This is the floor of the cold room in a two-door laboratory freezer. It catches spills and wash water and leads them to two drains.

Datum: middle of the front edge at floor level; x across, y to the rear.

- Side walls stand on it with their inner faces at x = ±644. The back wall's inner face is at y = 685. The rear corners have a 10 mm radius. Walls are 0.6 mm 304, joined watertight.
- A post stands at the front, x = ±90, back to y = 73. A channel stands at the rear, x = ±90, from y = 570.
- A PVC profile frames each door opening. Its rear face is at y = 0, and its 2 mm lip laps 10 mm over the floor's front edge, bedded in sealant.
- Drain sleeves at x = ±367, y = 215: body 17.4 mm, flange 24 mm in diameter, sealed from above.
- Hold at least 3 L under each door.
- The outer shell's underside is 76 mm below the floor; leave 50 mm for insulation.
- Down to -35 °C; wiped with detergent and 70% ethanol.
- Foam supports it from below. 1,500 a year.

Three litres under each door calls for a basin, and the insulation limit keeps it shallow. Two wells of 530 x 650 mm, 14 mm deep, hold about 4.6 L each. They fill the flat between post and side wall, leaving 12 mm on either side for the welded seams.

The material is 0.6 mm 304, which resists the cleaning agents and welds to the walls. A basin folded from flat sheet would need welded corners in the wettest place. One press draw forms both wells without a seam, and 1,500 a year can carry the punch and die. The tool shapes the part: sides at 45°, 30 mm corners in plan and 4 mm radii at the edges, so the thin sheet stretches gently and a cloth reaches everywhere.

At each drain the well dips another 3 mm, in a dish 55 mm across. The sleeve's flange lies inside it, round a 17.6 mm hole. About 58 mm is left for foam below the dish.

The model, in build123d:

```python
"""Liner floor. The origin lies 105 mm in front of the brief's datum and 220 mm below it."""

from math import radians, tan
from build123d import *

WIDTH = 1427
DEPTH = 867
FACE = 80
BASE = 144
LINER = 0.6
BAY = 367
MID = 1000
BREAKER_D = 25
WALL = 644
FRONT = FACE + BREAKER_D
BACK = 790
FLOOR = 220
COVE = 10
WELL_W, WELL_D, WELL_H, WELL_Y = 530, 650, 14, 450
DRAIN_Y, DRAIN_DISH, DRAIN_DIP = 320, 55, 3
DRAIN_Z = FLOOR - WELL_H - DRAIN_DIP
PORT_D = 17.6
SUB = Mode.SUBTRACT
ON = (Align.CENTER, Align.CENTER, Align.MIN)
ALONG = {"X": (0, 90, 0), "Y": (-90, 0, 0), "Z": (0, 0, 0)}
HANDS = (1, -1)  # right, left


def block(xs, ys, zs, mode=Mode.ADD):
    with Locations((sum(xs) / 2, sum(ys) / 2, sum(zs) / 2)):
        Box(*[abs(b - a) for a, b in (xs, ys, zs)], mode=mode)


def about(middle, size):
    return middle - size / 2, middle + size / 2


def holes(d, places, axis="Z", length=20):
    with Locations(*places):
        Cylinder(d / 2, length, rotation=ALONG[axis], mode=SUB)


def prism(sketch, plane, span, mode=Mode.ADD):
    start, end = sorted(v * sum(plane.z_dir) for v in span)
    extrude(plane.offset(start) * sketch, end - start, dir=plane.z_dir, mode=mode)


def corners(xs, ys):
    return [(xs[0], ys[0]), (xs[1], ys[0]), (xs[1], ys[1]), (xs[0], ys[1])]


def room(grow):
    """The liner's plan, coved at the back."""
    with BuildSketch(mode=Mode.PRIVATE) as plan:
        Polygon(*corners(about(0, 2 * (WALL + grow)), (FRONT, BACK + grow)), align=None)
        fillet(plan.vertices().group_by(Axis.Y)[-1], COVE + grow)
    return plan.sketch


def floor_form(grow):
    """What lies above the liner's floor, grown into the sheet: two wells, each dished at its drain."""
    slant = 2 * grow * tan(radians(22.5))
    with BuildPart() as form:
        block(about(0, WIDTH), (0, DEPTH + 30), (FLOOR - grow, FLOOR + 40))
        with BuildSketch(Plane.XY.offset(FLOOR - grow)):
            with Locations((BAY, WELL_Y), (-BAY, WELL_Y)):
                RectangleRounded(WELL_W + slant, WELL_D + slant, 30 + slant / 2)
        extrude(amount=-WELL_H, taper=45)
        with Locations(*[(s * BAY, DRAIN_Y, DRAIN_Z - grow) for s in HANDS]):
            Cone((DRAIN_DISH + slant) / 2 - DRAIN_DIP, (DRAIN_DISH + slant) / 2, DRAIN_DIP, align=ON)
        flats = form.faces().filter_by(Axis.Z).filter_by_position(Axis.Z, 0, FLOOR)
        fillet([e for f in flats for w in f.inner_wires() for e in w.edges()], 4 - grow)
        flats = form.faces().filter_by(Axis.Z).filter_by_position(Axis.Z, 0, FLOOR - 5)
        fillet([e for f in flats for e in f.outer_wire().edges()], 4 + grow)
    return form.part


with BuildPart() as part:
    add(floor_form(LINER))
    add(floor_form(0), mode=SUB)
    prism(room(LINER), Plane.XY, (BASE, MID), Mode.INTERSECT)
    block(about(0, WIDTH), (0, FRONT + 0.2), (BASE, MID), SUB)  # 0.2 mm clear of the door openings' profiles
    holes(PORT_D, [(s * BAY, DRAIN_Y, DRAIN_Z) for s in HANDS])

result = part.part
```
